A bar spinning at 10,000 rpm under a robot needs a foot for its bearing. Origin: spin axis, on top of the 3 mm floor plate. Two a year.

- Bearing 25 x 42 x 9, upper face at +5; its outer ring must float axially, but not drop out. A blow puts 3,080 N on it.
- Floor plate: 46 hole on the axis, 9 hole at (46, 0), M3 screws from below at (±31.5, -7) and (±27.5, 18).
- Four 8 mm standoffs with M4 threads stand on it at +5, at (±31.5, 9) and (±21, 26), and carry the motor.
- The bar's upper face runs at -7.
- A 5 mm lock pin drops in at (46, 0). Its shoulder and catch ball are 10 apart, and it enters the bar's slot below.
- Further than 14 ahead of the axis, stay within radius 26.

The blow should reach the floor plate directly, so a 45.9 mm spigot fills the plate's hole. Inside it the bearing sits in a 42.02 mm bore, loose enough to float. That leaves a spigot wall of only 1.9 mm, which the plate backs. I mill it from 6061, which holds that bore to hundredths and takes the M3 threads.

The bore is 9.5 mm deep, half a millimetre more than the bearing, and ends in a 1 mm lip that keeps the spindle from dropping out. The spigot ends at -5.5, 1.5 mm above the bar.

The flange is 5 mm thick: a 25.5 mm radius ring with an ear on each side for screws and standoffs. The standoff screws are countersunk from below, so the foot lies flat.

The left ear reaches out to the lock. A boss goes 4.8 mm down through the plate there, making 9.8 mm of metal for the pin's 10 mm grip, so the ball catches just beneath. It clears the bar by 2.2 mm.

The part in CadQuery (millimetres):

```python
"""Bearing housing. The foot of the whole weapon, drawn from its axis on the floor plate"""

import math
import cadquery as cq

SIDES = (1, -1)  # left, right
CLEAR_M4 = 4.5
SINK_M4 = 9.2
LEAD_IN = 0.5
END_PLAY = 0.2
WEAPON_BEARING = (25, 42, 9, 30.2)  # 6905, close over the blade
HOUSING_T, HOUSING_R, HOUSING_BLEND, HOUSING_BORE = 5, 25.5, 4.5, WEAPON_BEARING[1] + 0.02  # the outer ring floats
SPIGOT_D = 45.9
SPIGOT_L = 5.5
HOUSING_LIP = (38.5, 1)
HOUSING_FEET, FOOT_R = [(31.5, -7), (27.5, 18)], 4.5  # on each side, from the weapon's axis
POSTS = [(31.5, 9), (21, 26)]
POST_R = 6
HOUSING_SCREWS, STANDOFFS = ([(s * x, y) for x, y in places for s in SIDES] for places in (HOUSING_FEET, POSTS))
LOCK_AT = (46, 0)
LOCK_HOLE = 5.15
LOCK_LEAD = 0.8
LOCK_LUG_R = 5
LOCK_PIN = (5, 10, 6)
LOCK_BOSS_D, LOCK_BOSS_L = 8.6, LOCK_PIN[1] - END_PLAY - HOUSING_T  # under the lug, through the floor plate: with the lug it fills the pin's grip


def lobes(*circles):
    """The outline round circles (u, v, r), listed anticlockwise: their arcs, and the tangents between them."""
    touch = []
    for (u0, v0, r0), (u1, v1, r1) in zip(circles, circles[1:] + circles[:1]):
        touch.append(math.atan2(v1 - v0, u1 - u0) - math.acos((r0 - r1) / math.hypot(u1 - u0, v1 - v0)))
    outline = cq.Workplane("XY")
    for k, (u, v, r) in enumerate(circles):
        sweep = (touch[k] - touch[k - 1]) % (2 * math.pi)
        angles = [touch[k - 1] + part * sweep for part in (0, 0.5, 1)]
        start, middle, end = [(u + r * math.cos(a), v + r * math.sin(a)) for a in angles]
        outline = outline.lineTo(*start) if k else outline.moveTo(*start)
        outline = outline.threePointArc(middle, end)
    return outline.close()


def housing_plate():
    """A ring with an ear on each side; the left one reaches out to the lock."""
    foot, post, root = (*HOUSING_FEET[0], FOOT_R), (*POSTS[1], POST_R), (HOUSING_R / 2, HOUSING_FEET[0][1], FOOT_R)
    left = lobes(root, foot, (*LOCK_AT, LOCK_LUG_R), post)
    right = lobes(*[(-x, y, r) for x, y, r in (post, (*POSTS[0], POST_R), foot, root)])
    return (
        cq.Workplane("XY")
        .circle(HOUSING_R)
        .extrude(HOUSING_T)
        .union(left.extrude(HOUSING_T))
        .union(right.extrude(HOUSING_T))
        .edges("|Z")
        .filter(lambda e: abs(math.hypot(e.Center().x, e.Center().y) - HOUSING_R) < 0.01)
        .fillet(HOUSING_BLEND)
    )


spigot = cq.Workplane("XY").circle(SPIGOT_D / 2).extrude(-SPIGOT_L).faces("<Z").edges().chamfer(LEAD_IN)
lock_boss = (
    cq.Workplane("XY")
    .center(*LOCK_AT)
    .circle(LOCK_BOSS_D / 2)
    .extrude(-LOCK_BOSS_L)
    .faces("<Z")
    .edges()
    .chamfer(LEAD_IN)
)
top = cq.Workplane("XY", origin=(0, 0, HOUSING_T))
underside = cq.Workplane("YX")  # its x runs along y, and its y along x

housing = (
    housing_plate()
    .union(spigot)
    .union(lock_boss)
    .copyWorkplane(top)
    .pushPoints([(0, 0)])
    .cboreHole(HOUSING_LIP[0], HOUSING_BORE, HOUSING_T + SPIGOT_L - HOUSING_LIP[1])  # seat of a 6905
    .faces(">Z")
    .edges("%CIRCLE")
    .filter(lambda e: abs(2 * e.radius() - HOUSING_BORE) < 0.01)
    .chamfer(LEAD_IN)
    .copyWorkplane(top)
    .pushPoints([LOCK_AT])
    .cskHole(LOCK_HOLE, LOCK_HOLE + 2 * LOCK_LEAD, 90)
    .copyWorkplane(top)
    .pushPoints(HOUSING_SCREWS)
    .hole(3)
    .copyWorkplane(underside)
    .pushPoints([(y, x) for x, y in STANDOFFS])
    .cskHole(CLEAR_M4, SINK_M4, 90)
)

result = housing
```
